A prosthetic thumb is bent by a small lead screw inside it. This part rides on the screw and pulls a link through a cross pin.

- Datum: screw axis, Y = 0 under the pin, Z toward the link.
- Screw: hardened stainless, Tr 4 x 1, greased.
- Guide: 7 mm bore in anodised aluminium, 20 mm long. With the thumb open it begins at Y -4.3. A 3.1 mm slit runs along its top.
- Travel: 9 mm forward.
- Pin: hardened, 2 x 8 mm, across the axis at Z 7, fixed in this part. The link's fork has a 3.3 mm gap.
- Force at the pin along Y: 265 N driven; allow 300 N. The link runs back and up, at 25° with the thumb open, so it also pulls toward Z with up to 0.46 of that: 138 N at 300 N.
- It must not turn with the screw.
- 120 a year.

It slides on steel inside and on aluminium outside, under load on both. Phosphor bronze runs against either without galling.

The guide is 20 mm long and 9 mm goes to travel, so 10 mm is as long as the nut can sensibly be, with 1 mm to spare. Length matters because the pin sits 7 mm off the axis: 300 N tilts the nut with 2.1 Nm, which the guide must take at its two ends. The body is 6.92 mm across, 0.08 mm under the bore.

A 3 mm lug stands up through the slit. It holds the pin and stops the nut from turning. It is 4.4 mm long where it leaves the body's flat at Z 2.7, so 300 N × 4.3 mm on 9.7 mm³ bends it to 133 MPa. The link's upward pull, 138 N on 13.2 mm², adds 10 MPa.

Lug and round body come out of one bar by milling. The pin's hole is reamed 0.02 mm under for a press fit.

CAD program (build123d, mm):

```python
"""Thumb drive nut."""

from build123d import *

PRESS = -0.02
LINK_PIN_D = 2
LEAD_IN = 0.3
SCREW_D = 4
NUT_D = 7
THUMB_NUT_L = 10
NUT_TAIL = 4
NUT_FLAT = 2.7
NUT_PIN_Z = 7
NUT_PLAY = 0.08
LUG_W, LUG_L, LUG_TOP = 3, 4.4, 9.2
CUT = Mode.SUBTRACT


def rod(d, at, way, length):
    return Solid.make_cylinder(d / 2, length, Plane(at, z_dir=way))


def hole(d, at, way, depth, lead=0.0):
    """A round hole from a point, with a lead-in or countersink of 45 degrees."""
    add(rod(d, at, way, depth), mode=CUT)
    if lead:
        add(Solid.make_cone(d / 2 + lead, d / 2, lead, Plane(at, z_dir=way)), mode=CUT)


def cross_hole(d, at, face=None):
    """A pin's hole along X through (y, z), with its lead-in on the face at x."""
    hole(d, (20, *at), (-1, 0, 0), 40)
    if face:
        hole(d, (face, *at), (-1, 0, 0), 1, LEAD_IN)


def block(x, y, z):
    """A box between two values on each axis."""
    return Solid.make_box(x[1] - x[0], y[1] - y[0], z[1] - z[0], Plane((x[0], y[0], z[0])))


def span(width):
    return (-width / 2, width / 2)


length = THUMB_NUT_L

with BuildPart() as nut:
    add(rod(NUT_D - NUT_PLAY, (0, -NUT_TAIL, 0), (0, 1, 0), length))
    split(bisect_by=Plane.XY.offset(NUT_FLAT), keep=Keep.BOTTOM)
    add(block(span(LUG_W), span(LUG_L), (0, LUG_TOP)))
    hole(SCREW_D, (0, -NUT_TAIL, 0), (0, 1, 0), length)
    cross_hole(LINK_PIN_D + PRESS, (0, NUT_PIN_Z), LUG_W / 2)

result = nut.part
```
